A cart's control panel has an opening for a removable plate that carries the touchscreen and service sockets. They are wired and fitted to it on the bench, then go in together from the front.

- Opening: 197 x 117, corners 4.5 mm radius, in 1.5 mm sheet. The plate's face must be flush with it.
- Behind the opening lies a 4 mm steel frame, which can be threaded. Its own opening is 190 x 110, but each corner is filled: nothing passes where it is both more than 85 from the middle sideways and more than 43 up or down.
- Touchscreen: cut-out 119 x 93, bezel 128 x 102, clamped from behind.
- Three USB sockets: mouth 15 x 7.5, flange 38 x 10 behind the plate, M3 threads 28 apart.
- Loads: fingers, and plugs pushed in and pulled out.
- Indoors, in full view. 200 a year.

To lie flush, the plate must be as thick as the panel around it, so it is 1.5 mm DC01 resting on the frame behind. It is laser cut, stays flat and is powder coated.

At 196 x 116 mm with 4 mm corners it leaves an even gap of 0.5 mm. Four 4.5 mm holes, 184 x 100 apart, lie over the frame's filled corners, where there is metal for M4 threads.

The screen sits 20 mm left of the middle. Its bezel then ends 44 mm right of the middle, which leaves a strip wide enough for the 38 mm socket flanges, centred at 65. The three sockets are stacked 22.5 mm apart. The lowest flange ends 41.5 mm below the middle, just above the frame's filled corner, so the whole plate goes in from the front with its sockets on.

Each socket has a 15.5 x 8 mm opening and two 3.4 mm screw holes. The screws take the push of a plug going in; when it is pulled out, the flange bears on the back of the plate.

CAD program (FreeCAD, mm):

```python
"""Screen plate."""

import FreeCAD as App
import Part
from FreeCAD import Vector

THIN = 1.5
CLEAR = {3: 3.4, 4: 4.5, 5: 5.5, 6: 6.6, 8: 9}  # clearance holes, ISO 273 medium
SCREEN_PLATE = (196, 116)
SCREEN_PLATE_R = 4
SCREEN_SCREWS = (184, 100)
SCREEN_X = -20
SCREEN_CUT = (119, 93)
USB_AT, USB_EARS, USB_CUT = [(65, -14 + k * 22.5) for k in (1, 0, -1)], 28, (15.5, 8)  # USB type A


def corners(size, at=(0, 0)):
    return [(at[0] + i * size[0] / 2, at[1] + j * size[1] / 2) for j in (-1, 1) for i in (-1, 1)]


def block(size, at=(0, 0)):
    return Part.makeBox(size[0], size[1], THIN, Vector(at[0] - size[0] / 2, at[1] - size[1] / 2, -THIN))


def hole(diameter, at):
    return Part.makeCylinder(diameter / 2, THIN, Vector(at[0], at[1], -THIN))


plate = block(SCREEN_PLATE)
plate = plate.makeFillet(SCREEN_PLATE_R, [e for e in plate.Edges if abs(e.Length - THIN) < 1e-6])

cuts = [block(SCREEN_CUT, (SCREEN_X, 0))]
for x, y in USB_AT:
    cuts.append(block(USB_CUT, (x, y)))
    cuts += [hole(CLEAR[3], (x + i * USB_EARS / 2, y)) for i in (-1, 1)]
cuts += [hole(CLEAR[4], at) for at in corners(SCREEN_SCREWS)]

result = plate.cut(Part.makeCompound(cuts))
Part.show(result)
```
